Please design the seal under the lid of an outdoor robot. The lid is 2 mm aluminium and comes off often; rain and dust must stay out.

x is from the centreline, y from the hull's middle. The seal lies on two side walls, whose edges run from x = 150 to 160 on each side, and on the end panels' flanges between them. Those flanges slope at 45° and start at the end faces, y = ±250. The surface has a soft 6.9° ridge at y = -17.

Steel spacers hold the gap at 2 mm. Eight are 6 mm across: at x = ±155, y = -122 and 104, and at x = ±155 on each slope. Two of 7 mm stand at x = 0 on the slopes. All those on the slopes are 4.5 mm up from the end face along the lid's outer skin, which is 8.5 mm up along the flanges. The longest run between side screws is 226 mm. We need 100 a year.

The danger is the lid bowing between screws 226 mm apart, so the seal has to be soft and narrow. I use closed-cell EPDM foam, 3 mm thick and squeezed to the 2 mm gap. At about 30 kPa, a 5 mm strip pushes with 0.15 N/mm; covering the wall's full 10 mm would double that.

A strip of 5 mm can't surround a 6 mm spacer. At each side screw it widens to the full 10 mm over a length of 14 mm. Across the ends it covers the sloping flanges and 5 mm beyond.

It is one closed frame, cut flat from sheet, so there are no butt joints to leak. The foam bends over the ridge and the slopes by itself. An adhesive back keeps it on the hull when the lid is lifted.

The part in OpenSCAD (millimetres):

```openscad
// Lid gasket. One frame of foam on the side plates and the panels' flanges

$fn = 96;

HULL_W = 320;
HULL_L = 500;
DECK_Z = 233;
NOSE_Z = 197;
BEVEL = 9;  // the four 45 degree edges at nose and tail
RIDGE_Y = -17;
RIDGE_R = 400;
SHEET = 2;
FOAM_T = 3;  // the lid's gasket as cut: soft closed-cell EPDM, about 30 kPa
FOAM_GAP = 2;  // and as squeezed
GASKET_W = 5;  // narrow along the sides, so that it bows the lid by only 0.4 between the screws
GASKET_PAD = 14;  // where it widens round a spacer
LIMITER_D = 6;  // spacers in the gaskets, which the screws clamp through
FLANGE_LIMITER_D = 7;  // the two on the end panels' flanges, which bridge a press nut's hole
SEAT = SHEET + FOAM_GAP;  // depth of the gasket's seat under the skin
BEVEL_SCREW = 4.5;  // where the screws on the slopes stand, along the lid's skin from the end face
END_Y = HULL_L / 2;
LID_SLOPE = atan2(DECK_Z - NOSE_Z - BEVEL, RIDGE_Y + END_Y - BEVEL);
LID_SCREW_YS = [-122, 104];
WALL_T = 10;
EDGE_X = HULL_W / 2 - WALL_T / 2;
SIDES = [-1, 1];
BEND_STEPS = 16;  // facets in each bend
eps = 0.01;

function unit(v) = v / norm(v);

// Where an upper bevel meets the end face. End -1 is the nose and 1 the tail.
function face_z(end) = end < 0 ? NOSE_Z : DECK_Z - BEVEL;

// [y, z] along an upper bevel from the end face.
function bevel(end, along) =
    [end * (END_Y - along / sqrt(2)), face_z(end) + along / sqrt(2)];

// The path moved to its right by the depth.
function inset(path, depth) =
    let (
        last = len(path) - 1,
        normals = [for (i = [0:last - 1])
            let (way = unit(path[i + 1] - path[i])) [way.y, -way.x]]
    )
    [for (i = [0:last])
        let (n0 = normals[max(i - 1, 0)], n1 = normals[min(i, last - 1)])
        path[i] + (n0 + n1) * depth / (1 + n0 * n1)];

// The arc that rounds the corner p between a and b.
function arc(a, p, b, r) =
    let (
        way = unit(p - a),
        next = unit(b - p),
        turn = atan2(cross(way, next), way * next),
        centre = p + unit(next - way) * r / cos(turn / 2),
        start = atan2(way.y, way.x) - 90 * sign(turn)
    )
    [for (i = [0:BEND_STEPS])
        let (angle = start + turn * i / BEND_STEPS)
        centre + r * [cos(angle), sin(angle)]];

// The path with each corner between its ends rounded by its radius.
function bent(path, radii) =
    let (last = len(path) - 1)
    [
        path[0],
        for (i = [1:last - 1]) each arc(path[i - 1], path[i], path[i + 1], radii[i - 1]),
        path[last]
    ];

function reverse(list) = [for (i = [len(list) - 1:-1:0]) list[i]];

// A sheet's section: the path is its outer face, the radii are those inside its bends.
module bent_section(path, thickness, radii) {
    outer = bent(path, [for (r = radii) r + thickness]);
    inner = bent(inset(path, thickness), radii);
    polygon(concat(outer, reverse(inner)));
}

module on_bevel(x, end) {
    p = bevel(end, BEVEL_SCREW);
    translate([x, p[0], p[1]]) rotate([-45 * end, 0, 0]) children();
}

module on_lid(x, y) {
    slope = y < RIDGE_Y ? LID_SLOPE : 0;
    translate([x, y, DECK_Z - (RIDGE_Y - y) * tan(slope)]) rotate([slope, 0, 0]) children();
}

// A hole down from the skin, through the gasket.
module bore(diameter, depth) {
    translate([0, 0, -depth - eps]) cylinder(h = depth + eps, d = diameter);
}

module rounded_rectangle(size, r) {
    offset(r = r) offset(delta = -r) square(size, center = true);
}

// The opening on one side of the ridge, which leaves a pad round each of its lid screws.
module opening(screw, y0, y1) {
    on_lid(0, screw)
        translate([0, 0, -WALL_T])
            linear_extrude(WALL_T)
                difference() {
                    translate([0, (y0 + y1) / 2 - screw])
                        rounded_rectangle([HULL_W - 2 * GASKET_W, y1 - y0], 3);
                    for (side = SIDES)
                        translate([side * HULL_W / 2, 0])
                            rounded_rectangle([2 * WALL_T, GASKET_PAD], 3);
                }
}

TOP_SKIN = [[-END_Y + BEVEL, NOSE_Z + BEVEL], [RIDGE_Y, DECK_Z], [END_Y - BEVEL, DECK_Z]];

path = inset(concat([bevel(-1, -0.5)], TOP_SKIN, [bevel(1, -0.5)]), SEAT - FOAM_T);
reach = END_Y - BEVEL - GASKET_W;

difference() {
    rotate([90, 0, 90])
        linear_extrude(HULL_W, center = true)
            bent_section(path, FOAM_T, [FOAM_T, RIDGE_R - SEAT, FOAM_T]);

    for (side = SIDES) {
        for (end = SIDES) on_bevel(side * EDGE_X, end) bore(LIMITER_D, SEAT);
        for (y = LID_SCREW_YS) on_lid(side * EDGE_X, y) bore(LIMITER_D, SEAT);
    }
    for (end = SIDES) on_bevel(0, end) bore(FLANGE_LIMITER_D, SEAT);

    opening(LID_SCREW_YS[0], -reach, RIDGE_Y + 10);
    opening(LID_SCREW_YS[1], RIDGE_Y, reach);
}
```
